The puppy's left ear hangs beside its head, and a child can swing it 30 degrees forward and back; it should stay where it is put. Datum: the centre of a 12 mm flat on the skull, z outward along the swing axis, x down the ear, y rearward.

The head is split through that axis, so your part can be laid in from the side. It offers an 8.2 mm bore that ends at z = -2.2, with free room behind it for something up to 12 mm across and 2.6 thick. An 8 × 1 mm rubber ring lies in a 9.7 mm counterbore, 1.1 mm deep from the flat, and gives the friction. A 3 mm wide lug in the head, behind the bore's end, comes from +y to within 4.15 mm of the axis, to serve as a stop.

Expect a child's pull of 67 N, inward or outward, 23 mm down the ear, and a twist of 0.45 N m. 200,000 a year.

A peg moulded on the ear lies in the head's seam, so the ear needs no screw. The peg is 8 mm across, and a flange 11.8 mm across and 2.5 thick behind the bore keeps it in. The flange is cut away toward the lug so far that it stops after 30 degrees each way.

The pull bends the peg with 67 × 23 = 1,540 N mm. Cored to about 4.8 mm it has a section modulus of 44 mm³, which gives 35 MPa, and more at the corners. Both ends are therefore filleted by 0.4 mm. ABS yields at 40 to 45 MPa, so the peg may whiten in the test, and a first moulding has to prove it.

The flap is 32 mm long and hollow from beneath, with a skin of a little over 2 mm on top, which saves weight and avoids sink marks over the hollow. A half hub 12 mm across in the hollow backs the ring. Round the peg's core the hub is 3.6 mm thick and the solid root up to about 4.5, twice the skin, so the ear may sink there. The gate belongs at the root, to pack it well, and the first moulding has to show what sink is left. It is injection moulded in ABS and drawn along the peg, with slides behind the flange.

The model, in CadQuery:

```python
"""Left ear."""

import math
import cadquery as cq

DRAFT = 0.5
LEAD_IN = 0.3
RING_BORE = 8
END_PLAY = 0.12
ROOT_R = 0.4
KEEPER_T = 2.5
STOP_T = 3
EAR_SWING, EAR_SEAT, EAR_PEG_D, EAR_FLANGE_D, EAR_HUB_D = 30, 2.2, RING_BORE, 11.8, 12
EAR_CORE, EAR_CORE_TOP, EAR_CORE_SLOPE = 4.8, 4.8, 22
EAR_ROWS = [(-6, -1, 1, -0.2, 1, 0.4), (-5.6, -3, 3, -1.1, 2, 0.4), (-4.5, -4.9, 4.9, -1.8, 3.5, 0.5), (-2.7, -6.3, 6.3, -2, 5.4, 0.9),
            (0.1, -7.1, 7.1, -1.5, 7.4, 2), (3.1, -8.6, 7.6, 0.9, 8.5, 3.6), (6.4, -10.6, 8.4, 2.3, 8.8, 4.4), (10.2, -12.8, 9.3, 2.2, 8.5, 4.3),
            (14, -14.7, 9.9, 1.6, 7.8, 3.9), (17.9, -15.7, 10.1, 0.9, 6.9, 3.3), (20.8, -15.3, 9.6, 0.4, 6.1, 2.9), (23.1, -13.6, 8.3, 0.3, 5.2, 2.5),
            (24.8, -10.8, 6.1, 0.7, 4.3, 2.3), (25.7, -7.2, 3.1, 1.4, 3.4, 2.3), (26, -4.2, 0.4, 1.8, 2.7, 2.2)]
EAR_HOLLOW = [(2.6, -4, 3, 3.6), (3.6, -5.8, 4.6, 5.5), (6.4, -7.9, 5.7, 6.5), (10.2, -10.1, 6.6, 6.3), (14, -12, 7.2, 5.6), (17.9, -12.9, 7.3, 4.7), (20.7, -12, 6.5, 3.8), (22.7, -8.4, 4, 2.5)]


def sin(angle):
    return math.sin(math.radians(angle))


def cos(angle):
    return math.cos(math.radians(angle))


def post(at, way, d, length, draft=DRAFT):
    """A round boss or core pin, d across at its free end, that thickens along way."""
    cone = cq.Solid.makeCone(d / 2, d / 2 + length * math.tan(math.radians(draft)), length, cq.Vector(*at), cq.Vector(*way))
    return cq.Workplane(obj=cone)


def on_unit(angle, n):
    size = (abs(cos(angle)) ** n + abs(sin(angle)) ** n) ** (1 / n)
    return cos(angle) / size, sin(angle) / size


def oval(x, y0, y1, z0, z1, widest, above=2.0, below=2.0):
    """A smooth closed section whose upper and lower halves differ in height and fullness."""
    units = [on_unit(a, above if 0 < a < 180 else below) for a in range(-90, 270, 18)]
    points = [((y0 + y1) / 2 + (y1 - y0) / 2 * c, widest + (z1 - widest if s > 0 else widest - z0) * s) for c, s in units]
    section = cq.Workplane("YZ", origin=(x, 0, 0))
    return section.spline(points, periodic=True, parameters=list(range(len(points) + 1)), makeWire=True).val()


def lofted(sections):
    return cq.Workplane(obj=cq.Solid.makeLoft(sections))


def ear_hollow():
    return lofted([oval(x, y0, y1, -7, top, min(top - 2.5, 0.5) - 1, 2.6) for x, y0, y1, top in EAR_HOLLOW])


def under_ear_top(z, x0):
    """The space from x0 on, under a plane through z on the peg's axis that slopes as the ear's top does."""
    slope = math.tan(math.radians(EAR_CORE_SLOPE))
    return (
        cq.Workplane("XZ")
        .polyline([(x0, -10), (10, -10), (10, z + 10 * slope), (x0, z + x0 * slope)])
        .close()
        .extrude(10, both=True)
    )


def ear_core():
    """The peg's bore, which runs on into the root."""
    return post((0, 0, 7), (0, 0, -1), EAR_CORE - 0.15, 13).intersect(under_ear_top(EAR_CORE_TOP, -10))


def ear_peg():
    """Filleted into the root and the flange, which is chamfered for the ring, and cut away toward +y so far that a stop ends its swing."""
    r = EAR_PEG_D / 2
    flange_r = EAR_FLANGE_D / 2
    seat = -EAR_SEAT - END_PLAY
    bottom = seat - KEEPER_T
    peg = (
        cq.Workplane("XZ")
        .moveTo(0, bottom)
        .lineTo(flange_r - 2 * LEAD_IN, bottom)
        .lineTo(flange_r, bottom + 2 * LEAD_IN)
        .lineTo(flange_r, seat)
        .lineTo(r + ROOT_R, seat)
        .tangentArcPoint((r, seat + ROOT_R), relative=False)
        .lineTo(r, END_PLAY - ROOT_R)
        .tangentArcPoint((r + ROOT_R, END_PLAY), relative=False)
        .lineTo(r + 1, END_PLAY)
        .lineTo(r + 1, 1)
        .lineTo(0, 1)
        .close()
        .revolve(360, (0, 0), (0, 1))
    )
    apex = -STOP_T / 2 / sin(EAR_SWING)
    x, y = EAR_FLANGE_D * sin(EAR_SWING), apex + EAR_FLANGE_D * cos(EAR_SWING)
    gap = (
        cq.Workplane("XY", origin=(0, 0, bottom - 1))
        .polyline([(0, apex), (x, y), (-x, y)])
        .close()
        .extrude(1 + KEEPER_T + 2 * ROOT_R)
        .cut(cq.Workplane("XY", origin=(0, 0, bottom - 2)).circle(r).extrude(KEEPER_T + 4))
    )
    return peg.cut(gap)


ear = lofted([oval(*row, 2.2, 2.8) for row in EAR_ROWS])
ear = ear.cut(cq.Workplane("XY", origin=(0, 0, END_PLAY)).rect(16, 24).extrude(-4))
ear = ear.cut(ear_hollow())
# a half hub in the hollow, which is the ring's shoulder and covers the flange; the hollow peg and its flange
hub = post((0, 0, END_PLAY), (0, 0, 1), EAR_HUB_D, 8).intersect(under_ear_top(EAR_CORE_TOP - LEAD_IN, 0))
ear = ear.union(hub).union(ear_peg()).cut(ear_core())

result = ear
```
